- Holds and cools a 460 W pump motor, and houses its terminals. Datum: fan-side face, z = 0; heights from the shaft.
- Stator core: 104.08 mm across, z = 29 to 91, entering from the front; keyway 4.4 × 1.8 mm on top.
- Front flange, z = 132: spigot 104.92 × 4 mm, M6 threads at ±48.5 mm.
- Rear shield: spigot 102.92 × 4 mm, four 5.5 mm holes on 58.5 mm radius.
- Foot, 62 mm below: 6.6 mm holes at ±25 mm, z = 35 and 110.
- Terminal board, 65 mm up: screws at ±27 mm, z = 82; M4 earth screw at z = 107.
- Lid, 97 mm up: 80 mm square gasket round z = 90.5, M4 screws at ±35.5 mm.
- M20 cable entry; six leads rise at z = 116.5, with 8 mm ring terminals.
- Rotation clip: barbs at z = 21, 52.5 mm up.
- Fan cover reaches z = 9.
- Heat at 460 W output: 460 / 0.75 − 460 = 153 W, room 40 °C, fan air from behind. Torque 1.6 N m. IP55.
- 20,000 a year.

The housing has to lose 153 W. A bare barrel of 0.046 m² in still air at 10 W/m²K would run 153 / 0.46 = 333 K over the room, so it needs fins in the fan's air.

Die casting in A380 gives 24 fins, the terminal box and the screw bosses in one piece. The box then has no joint to the barrel that needs sealing, and 20,000 a year pays for the die. The fins point up, down and to both sides, so four slides can form them, with 1.5° of draft on each flank.

The bore steps from 105 to 104 to 103 mm, front to rear. The core therefore passes the front freely and stops at z = 29. Its seat is 0.08 mm tight, for a shrink fit, and a 4 mm pin hole above the keyway adds a positive lock against the torque.

A 14 mm hole at z = 116.5 passes the ring terminals one at a time.

The model, in FreeCAD:

```python
"""Stator housing. z runs from its fan-side face toward the front, and y up.

A size that ends in _Y or _YS is a station from the tip of the fan cover, which lies 50 mm behind that face.
"""

import FreeCAD as App
import Part
from FreeCAD import Vector
from math import hypot, radians, sqrt, tan

PITCHES = {4: 0.7, 5: 0.8, 6: 1, 8: 1.25}
CLEAR = {4: 4.5, 5: 5.5, 6: 6.6, 8: 9}
COVER_HALF = 71
COVER_LEN = 59
HOUSING_Y, HOUSING_LEN, BARREL_R = 50, 132, 55.5
FRONT_BORE, REAR_BORE, DIE_STOCK = 105, 103, 0.5
FIN_PITCH, FIN_TIP, FIN_DRAFT, FIN_END = 12.5, 1.8, 1.5, 106
TOP_FINS, SIDE_FINS, BOTTOM_FIN = (65, 64, 61.5), (70, 69.5, 68.5, 65), 60
SHOULDER_X, SHOULDER_TIP, SHOULDER_H, SHOULDER_SLOPE, SHOULDER_END = 37.5, 59, 58, 3, 96
EAR_AT, EAR_R, EAR_T = 48.5, 8, 5
SHIELD_SCREW_R, FOOT_BOSS_H, FOOT_SCREW_X, FOOT_SCREW_YS = 58.5, 62, 25, (85, 160)
LOW_SHOULDER_TIP = 52  # clears the head of an M10 anchor bolt
WEEP_Y, WEEP_ANGLE, WEEP_D = 166, 276.5, 5  # plugged drain for condensate
BOX_Y, BOX_SIZE, BOX_R, BOX_WALL, BOX_H, LID_SCREW_AT = 140.5, 80, 4.5, 2.5, 97, 35.5
BOX_POST = 8.5
BOARD_Y = 132
POST_H = 65
POST_X = 27
EARTH_Y, ENTRY_Y, ENTRY_H, ENTRY_PAD = 157, 155, 77, 42.5
INDICATOR_Y = 71
CATCH_H = 52.5
CATCH_D = 3
CORE_Y = 79
CORE_LEN = 62
STATOR_D = 104
LINER_CUFF = 3
HEAD_LEN = 19
PIN_Y = 108
PIN_D = 4
PIN_LEN = 5
HEAD_Y = CORE_Y + CORE_LEN + LINER_CUFF + HEAD_LEN
LOOM_D = 7
LOOM_Y = HEAD_Y + LOOM_D / 2
LEAD_HOLE = 14
UP = Vector(0, 1, 0)
DOWN = Vector(0, -1, 0)


def turned(*points):
    """Revolves an outline of (radius, z) about z."""
    corners = [Vector(r, 0, z) for r, z in points]
    face = Part.Face(Part.makePolygon(corners + corners[:1]))
    return face.revolve(Vector(0, 0, 0), Vector(0, 0, 1), 360)


def prism(points, z, length):
    """Extrudes an outline of (x, y) along z."""
    corners = [Vector(x, y, z) for x, y in points]
    return Part.Face(Part.makePolygon(corners + corners[:1])).extrude(Vector(0, 0, length))


def tapped(size, depth, mouth, inward):
    """Blind metric thread, drilled two pitches deeper."""
    thread = Part.makeCylinder(size / 2, depth, mouth, inward)
    return thread.fuse(Part.makeCylinder((size - PITCHES[size]) / 2, depth + 2 * PITCHES[size], mouth, inward))


def repeated(count, *pieces):
    """A closed wire of lines (two points) and arcs (three points), repeated round z."""
    edges = []
    for i in range(count):
        spin = App.Rotation(Vector(0, 0, 1), i * 360 / count)
        for piece in pieces:
            points = [spin.multVec(Vector(x, y, 0)) for x, y in piece]
            edges.append(Part.makeLine(*points) if len(points) == 2 else Part.Arc(*points).toShape())
    return Part.Wire(edges)


def drafted(outline, depth, taper, placement):
    """Runs outline(inset) down from z = 0, closing in by the taper, and places the solid."""
    end = outline(depth * tan(radians(taper))).translated(Vector(0, 0, -depth))
    solid = Part.makeLoft([outline(0), end], True, True)
    solid.Placement = placement
    return solid


def cushion(half, side_r, corner_r):
    """A square with bowed sides and round corners."""
    bow = side_r - half
    centre = sqrt((side_r - corner_r)**2 / 2 - bow**2 / 4) - bow / 2
    reach = side_r / (side_r - corner_r)
    x, y = (centre + bow) * reach - bow, centre * reach
    tip = centre + corner_r / sqrt(2)
    return Part.Face(repeated(4, [(x, -y), (half, 0), (x, y)], [(x, y), (tip, tip), (y, x)]))


def slot(length, width, inset=0):
    """A slot along x."""
    a, r = (length - width) / 2, width / 2 - inset
    return repeated(2, [(-a, -r), (a, -r)], [(a, -r), (a + r, 0), (a, r)])


def level(height, y, x=0):
    """A point of the housing, at that height over the shaft and at station y."""
    return Vector(x, height, y - HOUSING_Y)


def fin(height, offset, turn):
    """A fin that stands along +y, from inside the barrel, then turned round z."""
    root = FIN_TIP / 2 + (height - 30) * tan(radians(FIN_DRAFT))
    section = [(-root, 30), (root, 30), (FIN_TIP / 2, height), (-FIN_TIP / 2, height)]
    solid = prism([(x + offset, y) for x, y in section], -DIE_STOCK, HOUSING_LEN + 2 * DIE_STOCK)
    return solid.rotated(Vector(0, 0, 0), Vector(0, 0, 1), turn)


def box_outline(inset=0):
    """The outside of the terminal box."""
    half, r = BOX_SIZE / 2 - inset, BOX_R - inset
    a = half - r
    tip = a + r / sqrt(2)
    return repeated(4, [(half, -a), (half, a)], [(half, a), (tip, tip), (a, half)])


def box_opening(inset=0):
    """The mouth of the terminal box, between its four screw posts."""
    side = BOX_SIZE / 2 - BOX_WALL - inset
    post = BOX_SIZE / 2 - BOX_POST - inset
    r, post_r = 1.6 - inset, BOX_POST - BOX_R + inset
    a, b, c = post - r, side - r, post + post_r
    bulge = r / sqrt(2)
    tip = c - post_r / sqrt(2)
    return repeated(4,
                    [(side, -a), (side, a)],
                    [(side, a), (b + bulge, a + bulge), (b, post)],
                    [(b, post), (c, post)],
                    [(c, post), (tip, tip), (post, c)],
                    [(post, c), (post, b)],
                    [(post, b), (a + bulge, b + bulge), (a, side)])


def post_pockets(side):
    """Pockets that thin the screw posts of the terminal box from the +x side (1) or the -x side (-1)"""
    x = side * (BOX_SIZE / 2 + 1)
    outward = App.Rotation(Vector(0, 1, 0), side * 90) * App.Rotation(Vector(0, 0, 1), 90)
    pockets = []
    for dy in (-LID_SCREW_AT + 0.5, LID_SCREW_AT - 0.5):
        place = App.Placement(level(BOX_H - 27, BOX_Y + dy, x), outward)
        pockets.append(drafted(lambda inset: slot(20, 4, inset), 6.5, 4, place))
    place = App.Placement(level(EAR_AT, BOX_Y - LID_SCREW_AT, x), outward)
    pockets.append(drafted(lambda inset: slot(10, 4.4, inset), 6.5, 4, place))
    return pockets


def housing_casting():
    """z = 0 is the rear face. Fins stand along the four slides of the die."""
    s, front, step = DIE_STOCK, HOUSING_LEN + DIE_STOCK, COVER_LEN + 1 - HOUSING_Y
    fins = []
    for k in range(-3, 4):
        for turn in (90, 270):
            fins.append(fin(SIDE_FINS[abs(k)], k * FIN_PITCH, turn))
    for k in range(-2, 3):
        fins.append(fin(TOP_FINS[abs(k)], k * FIN_PITCH, 0))
        fins.append(fin(BOTTOM_FIN, k * FIN_PITCH, 180))
    housing = Part.makeCylinder(BARREL_R, front + s, Vector(0, 0, -s)).multiFuse(fins).removeSplitter()
    roots = [e for e in housing.Edges
             if e.Length > HOUSING_LEN and abs(hypot(e.CenterOfMass.x, e.CenterOfMass.y) - BARREL_R) < 0.1]
    housing = housing.makeFillet(1, roots)

    envelope = turned((0, -s), (BARREL_R + 1.5, -s), (COVER_HALF - 4, 1), (COVER_HALF - 4, step), (76, step + 1), (76, FIN_END - 2),
                      (BARREL_R + 1.5, HOUSING_LEN - EAR_T - 2), (BARREL_R + 1.5, front), (0, front))
    braces = []
    for y in (-3 * FIN_PITCH, 3 * FIN_PITCH):  # the outer side fins run on to brace the ears
        braces.append(Part.makeBox(2 * (EAR_AT + EAR_R), 8, front - SHOULDER_END, Vector(-EAR_AT - EAR_R, y - 4, SHOULDER_END)))
    housing = housing.common(envelope.multiFuse(braces).removeSplitter())

    # Flat shoulders that roof the four corner channels
    span = turned((0, step - 1), (90, step + 1), (90, SHOULDER_END), (0, SHOULDER_END + 3))
    shoulders = []
    for tip, up in ((SHOULDER_TIP, 1), (LOW_SHOULDER_TIP, -1)):
        edge = SHOULDER_H - (tip - SHOULDER_X) * tan(radians(SHOULDER_SLOPE))
        outline = [(SHOULDER_X - 0.5, 38), (SHOULDER_X + 2.5, 38), (SHOULDER_X + 2.5, SHOULDER_H - 3.5),
                   (tip, edge - FIN_TIP), (tip, edge), (SHOULDER_X, SHOULDER_H)]
        for side in (-1, 1):
            shoulders.append(prism([(side * x, up * y) for x, y in outline], 0, HOUSING_LEN).common(span))
    housing = housing.multiFuse(shoulders).removeSplitter()

    # Ears for the motor flange, bosses for the end shield and the foot
    ears = ear_plate().translated(Vector(0, 0, HOUSING_LEN - EAR_T)).extrude(Vector(0, 0, EAR_T + s))
    housing = housing.fuse(ears).removeSplitter()
    at = SHIELD_SCREW_R / sqrt(2)
    boss = prism([(at - 5, 36.5), (at + 4.3, 37.2), (at + 4.3, at + 4.2), (at - 4.6, at + 4.5)], -s, 13.5)
    corner = max(boss.Edges, key=lambda e: e.CenterOfMass.x + e.CenterOfMass.y)
    boss = boss.makeFillet(4.2, [corner])
    bosses = [boss, boss.mirror(Vector(0, 0, 0), Vector(1, 0, 0))]
    bosses += [b.mirror(Vector(0, 0, 0), Vector(0, 1, 0)) for b in bosses]
    cores = [Part.makeCone(1.95, 1.6, 11.5, Vector(x, y, -s)) for x in (-at, at) for y in (-at, at)]
    for y in FOOT_SCREW_YS:
        for x in (-FOOT_SCREW_X, FOOT_SCREW_X):
            bosses.append(Part.makeCone(5.5, 5.5 + 18 * tan(radians(1.5)), 18, level(-FOOT_BOSS_H, y, x), UP))
            cores.append(Part.makeCone(2.3, 1.9, 12, level(-FOOT_BOSS_H, y, x), UP))
    housing = housing.multiFuse(bosses).removeSplitter().cut(cores)

    # Terminal box on its plinth, with the cable entry pad
    box_top = App.Placement(level(BOX_H, BOX_Y), App.Rotation(Vector(1, 0, 0), -90))
    box = drafted(box_outline, BOX_H - 3 * FIN_PITCH, -0.6, box_top)
    x, z, grow = SHOULDER_X + 0.5, BOX_Y - BOX_SIZE / 2 - HOUSING_Y, 19 * tan(radians(1))
    plinth = Part.makeWedge(-x - grow, SHOULDER_H + 0.5 - 19, z - 2 - grow, z - 2, -x,
                            x + grow, SHOULDER_H + 0.5, z + 2 + grow, z + 2, x)
    pad = Part.makeCone(13, 13 + 4 * tan(radians(5)), 4, ENTRY, Vector(1, 0, 0))
    housing = housing.fuse(box).removeSplitter()
    housing = housing.multiFuse([plinth, pad]).removeSplitter()
    pockets = post_pockets(1) + post_pockets(-1)
    for x in (-LID_SCREW_AT, LID_SCREW_AT):  # cored
        place = App.Placement(Vector(x, EAR_AT + 1, front), App.Rotation(Vector(0, 0, 1), 90))
        pockets.append(drafted(lambda inset: slot(11, 4.6, inset), 9, 4, place))
    housing = housing.cut(pockets)
    cavity = drafted(box_opening, BOX_H - 44, 1, box_top).cut(Part.makeCylinder(BARREL_R, HOUSING_LEN))
    housing = housing.cut(cavity)
    posts = [Part.makeCone(4.5, 4.5 + (POST_H - 44) * tan(radians(2)), POST_H - 44, level(POST_H, y, x), DOWN) for x, y in POSTS]
    housing = housing.multiFuse(posts).removeSplitter()
    # for the leads: ahead of the winding, where a hand reaches it through the open front
    lead_hole = Part.makeCone(LEAD_HOLE / 2, LEAD_HOLE / 2 - 10 * tan(radians(3)), 10, level(BARREL_R + 1, LOOM_Y), DOWN)
    housing = housing.cut(lead_hole)
    return housing.cut(turned((0, -s), (REAR_BORE / 2 - 0.7, -s), (FRONT_BORE / 2 - 0.45, front), (0, front)))


POSTS = [(-POST_X, BOARD_Y), (POST_X, BOARD_Y), (POST_X, EARTH_Y)]
CATCH_LEN = SHOULDER_X + 4 - 2 * FIN_PITCH
ENTRY = level(ENTRY_H, ENTRY_Y, -ENTRY_PAD)


def ear_plate():
    """The outline on which housing and motor flange meet."""
    return cushion(EAR_AT + EAR_R + 1, 1000, EAR_R)


def housing_bore():
    """(radius, z) from the front: flange spigot, stator seat, shield spigot."""
    back, seat_end = CORE_Y - HOUSING_Y, CORE_Y + CORE_LEN + 2 - HOUSING_Y
    return [(FRONT_BORE / 2 + 0.6, HOUSING_LEN), (FRONT_BORE / 2, HOUSING_LEN - 0.6), (FRONT_BORE / 2, seat_end + 2), (STATOR_D / 2, seat_end), (STATOR_D / 2, back),
            (REAR_BORE / 2, back), (REAR_BORE / 2, 0.8), (REAR_BORE / 2 + 0.8, 0)]


housing = housing_casting()
housing = housing.common(Part.makeBox(240, 240, HOUSING_LEN, Vector(-120, -120, 0)))
housing = housing.cut(turned(*housing_bore(), (0, 0), (0, HOUSING_LEN)))

holes = []
for x in (-EAR_AT, EAR_AT):
    for y in (-EAR_AT, EAR_AT):
        holes.append(Part.makeCylinder(CLEAR[6] / 2, EAR_T + 1, Vector(x, y, HOUSING_LEN), Vector(0, 0, -1)))
shield_at = SHIELD_SCREW_R / sqrt(2)
for x in (-shield_at, shield_at):
    for y in (-shield_at, shield_at):
        holes.append(tapped(5, 10, Vector(x, y, 0), Vector(0, 0, 1)))
for y in FOOT_SCREW_YS:
    for x in (-FOOT_SCREW_X, FOOT_SCREW_X):
        holes.append(tapped(6, 10.5, level(-FOOT_BOSS_H, y, x), UP))
for x in (-LID_SCREW_AT, LID_SCREW_AT):
    for dy in (-LID_SCREW_AT, LID_SCREW_AT):
        holes.append(tapped(4, 13, level(BOX_H, BOX_Y + dy, x), DOWN))
for x, y in POSTS:
    holes.append(tapped(4, 11.5, level(POST_H, y, x), DOWN))
holes.append(Part.makeCylinder(PIN_D / 2, PIN_LEN, level(BARREL_R, PIN_Y), DOWN))
weep = App.Rotation(Vector(0, 0, 1), WEEP_ANGLE).multVec(Vector(1, 0, 0))
holes.append(Part.makeCylinder(WEEP_D / 2, 6, weep * BARREL_R + Vector(0, 0, WEEP_Y - HOUSING_Y), weep * -1))
# The hole for the barbs of the air indicator starts under the shoulder
holes.append(Part.makeCylinder(CATCH_D / 2, CATCH_LEN, level(CATCH_H, INDICATOR_Y, SHOULDER_X + 2.5), Vector(-1, 0, 0)))
holes.append(Part.makeCylinder(10, 8, ENTRY, Vector(1, 0, 0)))  # cable entry M20 x 1.5
housing = housing.cut(holes)

result = housing
Part.show(result)
```
